- Inner half of a toy robot's upper arm. It carries the whole arm in the torso, and one shape serves left and right.
- Datum: the shoulder's axis; distances along it are from the robot's centre plane.
- Torso: 16.4 mm bores in two walls, at 30.2 to 31.8 mm and 39.8 to 42.2 mm, and in a rib between them, at 35.6 to 37.2 mm. A rubber ring for a 14 mm seat lies in the rib's bore, at 36.4 mm.
- Hub that keeps the arm in: a 16 mm sleeve with a 14 mm bore from 30 to 35.4 mm, three keys 3 mm wide and 1.1 mm deep, on top and at both sides, and a 2.6 mm screw on the axis.
- Outer half: meets at 57 mm. Its 5.5 mm post on the axis reaches in to 32.2 mm; another post, 27 mm lower, ends at 55 mm.
- Elbow: an 8.1 mm pivot, parallel to the shoulder and 42 mm below it.
- Worst load: 67 N sideways at the hand, 112.5 mm from the shoulder. 200,000 a year.

67 N at 112.5 mm bends the shoulder with 7.5 N m, so the peg comes first. I make it part of this half. It is 16 mm across where it runs in the outer wall, and carries the hub's sleeve in the inner one. It has to be hollow for the other half's post, and a solid one would sink and warp in moulding. At the outer wall the bore is 11 mm, the section modulus is 312 mm³ and the stress 24 MPa. ABS yields near 40 MPa.

Outside the torso the peg flares to 17.6 mm, and inside the arm six ribs, 1 mm thick, tie it to the shell. So the moment doesn't hang on the shell's 1.5 mm skin.

Further in, the peg steps down to 14 mm for the rubber ring and 13.7 mm for the hub, with three grooves for the hub's keys. A 2 mm end wall takes the screw's clamping force.

The lower end is a round knuckle with an 8.4 mm hole for the elbow. A well takes the screw to the outer half, with its head on the side toward the body.

The part in CadQuery (millimetres):

```python
"""Upper arm inner. Its hollow peg runs on into the shell, to which six ribs tie it.

The origin is on the shoulder's axis, 57 mm from the robot's centre plane; x points away from the body, and z up."""

import math
import cadquery as cq

WALL = 1.5
THIN = 1.2  # the wall of the screw's well
LAP, REBATE = 1, 0.7  # lapped seams: the lip's height, and how far under the skin the rebate begins
PLAY = 0.2
DRAFT = 0.7  # on posts, ribs and hidden walls
CORNER, ROOT = 0.75, 0.5  # inside radii: between walls, and at the roots of posts and ribs
SCREW = dict(clear=2.9, well=5.8)  # 2.6 mm tapping screws, in the shells
CORD_SQUEEZED = 1.2
TORSO_SIDE = 42.2
ARM_X = 57
UPPER_ARM = 42
PAULDRON_ROWS = [(-22, 11.4, 11.3, 2.1), (-18, 12, 12.4, 2.2), (-12, 12.9, 14.4, 2.5), (-5, 13.2, 16, 2.6), (2, 13.2, 16.3, 2.6), (8, 12.9, 14.8, 2.6), (12.5, 12.2, 11.8, 2.5),
                 (15.6, 10.4, 7.7, 2.4), (17.1, 7.6, 3.4, 2.3)]
ARMOUR = 0.8
ARMOUR_EDGE = [(-20, -7), (-5, -7.8), (-2.5, -17), (20, -16.4), (20, 25), (-20, 25)]
TUBE_R, KNUCKLE_R = 9.8, 11.3
ARM_SCREW_Z = -27
SHOULDER_PEG, SHOULDER_SEAT, SHOULDER_BORE, SHOULDER_KEY = 8, 7, (4.4, 5.8), (3, 1.1)  # radii; the width and depth of the hub's keys
SHOULDER_RING_X = 36.4
HUB_X = 30
HUB_FLOOR = 2
HUB_PLAY = 0.15
PIVOT_SEAT = 3
FAR = 400


def sin(degrees):
    return math.sin(math.radians(degrees))


def cos(degrees):
    return math.cos(math.radians(degrees))


def tan(degrees):
    return math.tan(math.radians(degrees))


def oval(z, a, b, full=2.0):
    """A closed curve of half axes a and b at height z: an ellipse if full is 2."""
    turns = [108 + 18 * k for k in range(20)]
    reach = [(abs(cos(t)) ** full + abs(sin(t)) ** full) ** (-1 / full) for t in turns]
    points = [cq.Vector(a * r * cos(t), b * r * sin(t), z) for t, r in zip(turns, reach)]
    return cq.Wire.assembleEdges([cq.Edge.makeSpline(points, periodic=True, parameters=list(range(21)))])


def bar(width, low, high, start, end, draft):
    """A rectangular bar along x, from low to high at start. It narrows by draft from start to end."""
    height, slim = high - low, 2 * tan(draft) * abs(end - start)
    return (
        cq.Workplane("YZ", origin=(start, 0, (low + high) / 2))
        .rect(width, height)
        .workplane(offset=end - start)
        .rect(width - slim, height - slim)
        .loft(ruled=True)
    )


def turned(points, z=0):
    """A profile of (radius, x), closed to its axis along x at height z. Its seam lies off the planes of symmetry."""
    profile = [(0, points[0][1]), *points, (0, points[-1][1])]
    return (
        cq.Workplane("XY")
        .polyline([(x, r) for r, x in profile])
        .close()
        .revolve(360, (0, 0, 0), (1, 0, 0))
        .rotate((0, 0, 0), (1, 0, 0), 191)
        .translate((0, 0, z))
    )


def rod(z, d, start, end, draft=0.0):
    """A round bar along x, of diameter d at start, which narrows by draft toward end."""
    return turned([(d / 2, start), (d / 2 - tan(draft) * abs(end - start), end)], z)


def even(rows, count):
    """Rows at even steps, on curves that pass through the given ones and never overshoot them."""
    steps = [math.hypot(b[0] - a[0], max(abs(b[1] - a[1]), abs(b[2] - a[2]))) for a, b in zip(rows, rows[1:])]
    rates = [[(v - u) / h for u, v in zip(a, b)] for a, b, h in zip(rows, rows[1:], steps)]
    slopes = [rates[0], *([2 * p * q / (p + q) if p * q > 0 else 0 for p, q in zip(a, b)] for a, b in zip(rates, rates[1:])), rates[-1]]
    run, out = [0], []
    for step in steps:
        run.append(run[-1] + step)
    for i in range(count):
        s = i * run[-1] / (count - 1)
        k = min(sum(s > r for r in run[1:]), len(steps) - 1)
        t, h = (s - run[k]) / steps[k], steps[k]
        out.append([(1 + 2 * t) * (1 - t) ** 2 * a + t * (1 - t) ** 2 * h * p + t * t * (3 - 2 * t) * b + t * t * (t - 1) * h * q
                    for a, b, p, q in zip(rows[k], rows[k + 1], slopes[k], slopes[k + 1])])
    return out


def sunk(rows, inset):
    """The rows of the surface that lies inset under that of rows."""
    out = []
    for k, (h, a, b, full) in enumerate(rows):
        low, high = rows[max(k - 1, 0)], rows[min(k + 1, len(rows) - 1)]
        slopes = [(high[i] - low[i]) / (high[0] - low[0]) for i in (1, 2)]
        lift = inset * sum(slopes) / 2 / math.hypot(1, sum(slopes) / 2)
        out.append((h + lift, *(size + s * lift - inset * math.hypot(1, s) for size, s in zip((a, b), slopes)), full))
    return out


def pauldron(inset):
    rows = sunk(even(PAULDRON_ROWS, 13), inset)
    rows[0], top = (PAULDRON_ROWS[0][0] + inset * 0.8, *rows[0][1:]), rows[-1][0] - 0.1
    eave = top - 20 * tan(2)
    above = (
        cq.Workplane("XZ")
        .polyline([(0, top), (20, eave), (20, 30), (-20, 30), (-20, eave)])
        .close()
        .extrude(30, both=True)
    )
    return cq.Workplane(obj=cq.Solid.makeLoft([oval(*row) for row in rows])).cut(above)


def upper_arm_form(inset):
    tube = cq.Workplane("XY", origin=(0, 0, -UPPER_ARM + 2)).circle(TUBE_R - inset).extrude(UPPER_ARM - 2 - 15)
    knuckle = cq.Workplane("YZ", origin=(0, 0, -UPPER_ARM)).sphere(KNUCKLE_R - inset)
    return pauldron(inset).union(tube).union(knuckle)


def upper_arm_half(rebate_form):
    """The inner half. A sleeve in the knuckle takes the elbow's pivot."""
    half = cq.Workplane("YZ").rect(FAR, FAR).extrude(-FAR)
    seam = cq.Workplane("YZ", origin=(-LAP - PLAY, 0, 0)).rect(FAR, FAR).extrude(LAP + PLAY + 1)
    armour = (
        pauldron(-ARMOUR)
        .intersect(cq.Workplane("XZ").polyline(ARMOUR_EDGE).close().extrude(30, both=True))
        .intersect(half)
        .cut(upper_arm_form(REBATE / 2))
    )
    bore = PIVOT_SEAT + CORD_SQUEEZED
    sleeve = rod(-UPPER_ARM, 2 * (bore + 1.4), 0, -15, -DRAFT).intersect(rebate_form)
    return (
        upper_arm_form(0)
        .intersect(half)
        .cut(rebate_form.intersect(seam))
        .cut(upper_arm_form(WALL))
        .union(armour)
        .union(sleeve)
        .cut(turned([(bore, 1), (bore, 0), (bore + 0.14, 2 - KNUCKLE_R), (bore + 1.5, -KNUCKLE_R - 0.5)], -UPPER_ARM))
    )


def at_foot(edge):
    """The inside corners at the pauldron's foot: around the tube, and around the floor of the hollow."""
    x, y, z = edge.positionAt(0.5).toTuple()
    return x < -2 and ARM_SCREW_Z < z < PAULDRON_ROWS[0][0] + 2 and TUBE_R - 0.8 < math.hypot(x, y) < TUBE_R + 0.7


ring, end, root = SHOULDER_RING_X - ARM_X, HUB_X - ARM_X, TORSO_SIDE - ARM_X + PLAY
peg, spigot, (narrow, wide) = SHOULDER_PEG, SHOULDER_SEAT - HUB_PLAY, SHOULDER_BORE
rebate_form = upper_arm_form(REBATE)

arm = upper_arm_half(rebate_form)
arm = arm.edges().filter(at_foot).fillet(CORNER)  # the pauldron's foot

# The peg
arm = arm.union(
    turned([(wide + 1.1, -3), (wide + 1.25, -9.5), (peg + 0.8, -11.9), (peg + 0.75, root + 0.7), (peg + 0.1, root), (peg, ring + 1.3), (peg - 0.3, ring + 1),
            (SHOULDER_SEAT + 0.02, ring + 1), (SHOULDER_SEAT - 0.02, ring - 0.9), (spigot, ring - 1.1), (spigot - 0.1, end + 0.5), (spigot - 0.5, end)])
)
arm = arm.edges(cq.selectors.BoxSelector((-11.9, -1, -1), (-10, 1, 1))).fillet(ROOT)

rib = bar(1, ARM_SCREW_Z + 3.5, -wide, -3.5, -15, -DRAFT)
for turn in range(0, 360, 60):
    arm = arm.union(rib.rotate((0, 0, 0), (1, 0, 0), turn).intersect(rebate_form))

# The grooves for the hub's three keys: one on top and one at each side, so that the hub fits one way only
key_wide, key_deep = SHOULDER_KEY
grow = 0.08
key = bar(key_wide + 2 * grow, SHOULDER_SEAT - key_deep - grow, SHOULDER_SEAT + 0.5 + grow, end - 0.1, ring - 1.3, 0.5)
for turn in (-90, 0, 90):
    arm = arm.cut(key.rotate((0, 0, 0), (1, 0, 0), turn))

# The peg's bore
arm = arm.cut(
    turned([(SCREW["clear"] / 2, end - 1), (SCREW["clear"] / 2, end + HUB_FLOOR), (narrow, end + HUB_FLOOR), (narrow + 0.15, ring + 2), (wide - 0.35, ring + 3), (wide, -2)])
)

# The tube that sinks a screw's head, and the room for the screw and its driver: the head bears one wall short of the well's tip
tip, mouth = -2, -11
seat, r = tip - WALL, SCREW["well"] / 2
arm = arm.union(rod(ARM_SCREW_Z, SCREW["well"] + 2 * THIN, tip, -15, -DRAFT).intersect(rebate_form))
arm = arm.cut(
    turned([(SCREW["clear"] / 2, tip + 1), (SCREW["clear"] / 2, seat), (r, seat), (r + tan(DRAFT) * abs(mouth - seat), mouth)], ARM_SCREW_Z)
)

result = arm
```
